A robot looks through two camera modules behind its face. One part has to hold both, so that they keep their direction to each other and come out together.

Datum: midway between the eyes, on the plane where the face's two mounting bosses end; x across, y to the back.
- Bosses: 9 mm across, at x = ±16, with pilot holes for 2.9 mm screws driven from behind.
- Cameras: boards 32 mm square, centred at x = ±50, with their rear faces at y = −4. They have 2.4 mm holes on a 28 mm square. Each weighs 12 g.
- Each lens is 14 mm across and sits in a 15 mm bore in the face.
- Each camera's lead leaves from the middle of its rear face.
- The head turns and nods at up to 90°/s, in dry rooms.

Ten are needed a year.

Both boards lie in one plane, so the part is a flat plate with standoffs. It carries 24 g, and 3 mm of PETG is plenty. Printed lying on its back, it needs no support.

The plate is 138 × 38 mm, which covers both boards with 3 mm to spare all round. Four 6 mm standoffs under each board bring its rear face 4 mm forward of the bosses. Two screws in opposite corners hold each board and the other two standoffs only steady it, which halves the screws. Their 1.7 mm pilot holes go right through the 7 mm of standoff and plate, so a 2.2 × 6.5 mm screw can't bottom.

A 20 mm hole behind each camera lets its lead straight out to the back.

The lenses have 0.5 mm on each side in the face. The plate's two 3.3 mm mounting holes let it shift by 0.2 mm on 2.9 mm screws, so it can be centred before they are tightened.

The model, in build123d:

```python
"""Camera carrier, drawn where it sits in the robot: the brief's datum is at (0, -48, 1450), and z is up."""

from functools import cache
from build123d import *

SMALL_CLEAR = 3.3
BOARD_PILOT = 1.7  # thread-forming screws 2.2
EYE_X0 = 50
EYE_Z = 1450
CAMERA_Y, CAMERA_HOLES, CARRIER_SCREWS = -52, 28, (-16, 16)
ADD = Mode.ADD
CUT = Mode.SUBTRACT
DOWN = (0, 0, -1)


def corners(width, height):
    return sorted({(x * width / 2, y * height / 2) for x in (-1, 1) for y in (-1, 1)})


def rods(d, spots, way, length, mode=ADD, at=Location()):
    """Round bosses that run from the spots along way."""
    with Locations(*[at * Plane(p, z_dir=way).location for p in spots]):
        Cylinder(d / 2, length, align=(Align.CENTER, Align.CENTER, Align.MIN), mode=mode)


def holes(d, spots, way, depth, sink=0, at=Location()):
    """Holes from the spots along way, countersunk at 90 degrees to the diameter sink."""
    rods(d, spots, way, depth, CUT, at)
    if sink:
        with Locations(*[at * Plane(p, z_dir=way).location for p in spots]):
            Cone(sink / 2, d / 2, (sink - d) / 2, align=(Align.CENTER, Align.CENTER, Align.MIN), mode=CUT)


def slab(width, depth, radius, plane, thickness, mode=ADD):
    """A rounded rectangle on the plane, extruded along its normal."""
    with BuildSketch(plane) as sketch:
        RectangleRounded(width, depth, radius)
    extrude(sketch.sketch, amount=thickness, mode=mode)


def on(spots, z):
    return [(x, y, z) for x, y in spots]


def camera_place(side):
    return Plane((side * EYE_X0, CAMERA_Y, EYE_Z), x_dir=(1, 0, 0), z_dir=(0, -1, 0)).location


CAMERA_SCREWS = corners(CAMERA_HOLES, CAMERA_HOLES)[::3]


@cache
def make_camera_carrier():
    with BuildPart() as carrier:
        slab(2 * EYE_X0 + 38, 38, 4, Plane((0, CAMERA_Y + 4, EYE_Z), x_dir=(1, 0, 0), z_dir=(0, 1, 0)), 3)
        for side in (-1, 1):
            rods(6, on(corners(CAMERA_HOLES, CAMERA_HOLES), 0), DOWN, 5, at=camera_place(side))
            holes(BOARD_PILOT, on(CAMERA_SCREWS, 0), DOWN, 7, at=camera_place(side))
            holes(20, [(0, 0, 0)], DOWN, 7, at=camera_place(side))
        holes(SMALL_CLEAR, [(x, CAMERA_Y + 4, EYE_Z) for x in CARRIER_SCREWS], (0, 1, 0), 3)
    return carrier.part


result = make_camera_carrier()
```
